A small video camera sits in the nose of a quadcopter, between two handed brackets. Yours is the left one; 20,000 a year.

The bracket is held by a round aluminium post, 5 mm in diameter and 27 mm long, between two flat decks. Datum: the post's axis on the lower deck, x forward, y outward, z up. It has to go on over the post's top before the upper deck is fitted, without screws or glue.

The camera's flat side lies at y = -6. It pivots on an M2 x 6 screw at x = 6, z = 16.5, whose thread is in the camera. The head is 3.8 mm across, with a 4.5 mm wave washer 0.5 mm high under it. The screw needs about 3 mm of thread. Friction there must hold the 8 g camera at any angle from level to 40 degrees up, at 6.6 times gravity.

Propeller blades pass outside; stay within y = 10. Vibration and hard landings are normal.

The bracket must grip a smooth post, hold a camera by friction and survive knocks. TPU does all three: it stretches over the post, gives under the washer and springs back. It is injection moulded.

A sleeve 27 mm high fills the space between the decks, so it can't slide along the post. Two core pins form the bore and meet halfway. There it is 4.8 mm, 0.2 mm tighter than the post, and it widens to about 5.04 mm at the ends, so it starts easily.

A cheek 2.5 mm thick lies flat against the camera. With the washer it uses 3 mm of the screw and leaves 3 mm for the thread. The pivot hole is 2.2 mm. The sleeve would stand in the way of the screw's washer, so a window is cut in its front from z = 6.5 to 21.5.

The sleeve's outside has about 1 degree of draft away from the camera. The cheek's front edge has none; it is only 2.5 mm deep, and TPU gives enough to leave the mould. The cheek also has a second hole and a short slot.

The model, in CadQuery:

```python
"""Left camera bracket. A sleeve for the nose standoff and a cheek for the camera, in the whole quadcopter's coordinates: the brief's datum lies at (69, 15.5, 6). It leaves the mould along y."""

import math
import cadquery as cq

WASHER_T, BOLT_HEAD = 0.5, 3
LOWER_T = 2.5
ARM_T = 5
CLAMP_T = 2
SHORT_POST = 20
POST_D = 5
LONG_POST = SHORT_POST + ARM_T + CLAMP_T
LOWER_Z = BOLT_HEAD + WASHER_T
ARM_Z = LOWER_Z + LOWER_T
CLAMP_Z = ARM_Z + ARM_T
DECK_Z = CLAMP_Z + CLAMP_T
TOP_Z = DECK_Z + SHORT_POST
M2_HOLE = 2.2
NOSE_POST = (69, 15.5)
CAMERA_X = 75
CAMERA_Z = 22.5
CAMERA_W = 19
CHEEK_T, SLEEVE_D, DRAFT = 2.5, 10, 1
CHEEK = [(64, ARM_Z, 0), (71.5, ARM_Z, 2), (82.5, 15, 5), (82.5, 25, 6), (77, TOP_Z, 2), (64, TOP_Z, 0)]
SLEEVE_WINDOW_X, SLEEVE_WINDOW_Z = 70.5, (12.5, 27.5)
SPARE_PIVOT, CHEEK_SLOT = (74.6, 17), ((78, 22.8), (79.6, 20.6), 1.4)

CHEEK_Y = CAMERA_W / 2
SLOPE = math.tan(math.radians(DRAFT))
CORE_SLOPE = math.tan(math.radians(0.5))


def bracket_bore():
    """Two tapered cores that meet in the middle, where the sleeve grips the standoff."""
    half, middle = LONG_POST / 2, ARM_Z + LONG_POST / 2
    tight = POST_D / 2 - 0.1
    wide = tight + half * CORE_SLOPE
    return (
        cq.Workplane("XZ", origin=(*NOSE_POST, middle))
        .polyline([(0, -half), (wide, -half), (tight, 0), (wide, half), (0, half)])
        .close()
        .revolve(360, (0, 0), (0, 1))
    )


x, y = NOSE_POST
depth = y + SLEEVE_D / 2 - CHEEK_Y
foot = SLEEVE_D / 2 + depth * SLOPE

sleeve = (
    cq.Workplane("XY", origin=(0, 0, ARM_Z))
    .polyline([
        (x - foot, CHEEK_Y),
        (x + foot, CHEEK_Y),
        (x + SLEEVE_D / 2, CHEEK_Y + depth),
        (x - SLEEVE_D / 2, CHEEK_Y + depth),
    ])
    .close()
    .extrude(LONG_POST)
    .edges("|Z").edges(">Y").fillet(4.9)
)

cheek = (
    cq.Workplane("XZ", origin=(0, CHEEK_Y, 0))
    .polyline([corner[:2] for corner in CHEEK])
    .close()
    .extrude(-CHEEK_T)
)
for corner_x, corner_z, radius in CHEEK:
    if radius:
        corner = (corner_x, CHEEK_Y + CHEEK_T / 2, corner_z)
        cheek = cheek.edges(cq.selectors.NearestToPointSelector(corner)).fillet(radius)

ends = [(CHEEK_Y, ARM_Z), (CHEEK_Y + depth + 1, ARM_Z + depth * SLOPE), (CHEEK_Y + depth + 1, TOP_Z - depth * SLOPE), (CHEEK_Y, TOP_Z)]
envelope = (
    cq.Workplane("YZ", origin=(x - SLEEVE_D, 0, 0))
    .polyline(ends)
    .close()
    .extrude(3 * SLEEVE_D)
)

window_h = SLEEVE_WINDOW_Z[1] - SLEEVE_WINDOW_Z[0]
window = (
    cq.Workplane("XZ", origin=(SLEEVE_WINDOW_X + SLEEVE_D / 2, CHEEK_Y + CHEEK_T, sum(SLEEVE_WINDOW_Z) / 2))
    .rect(SLEEVE_D, window_h)
    .workplane(offset=-depth)
    .rect(SLEEVE_D + 2 * depth * SLOPE, window_h + 2 * depth * SLOPE)
    .loft(combine=True)
)

pivots = (
    cq.Workplane("XZ", origin=(0, CHEEK_Y, 0))
    .pushPoints([(CAMERA_X, CAMERA_Z), SPARE_PIVOT])
    .circle(M2_HOLE / 2)
    .extrude(-CHEEK_T)
)

(x1, z1), (x2, z2), slot_w = CHEEK_SLOT
slot = (
    cq.Workplane("XZ", origin=((x1 + x2) / 2, CHEEK_Y, (z1 + z2) / 2))
    .slot2D(math.hypot(x2 - x1, z2 - z1) + slot_w, slot_w, math.degrees(math.atan2(z2 - z1, x2 - x1)))
    .extrude(-CHEEK_T)
)

result = (
    sleeve.union(cheek)
    .intersect(envelope)
    .cut(window)
    .cut(bracket_bore())
    .cut(pivots)
    .cut(slot)
)
```
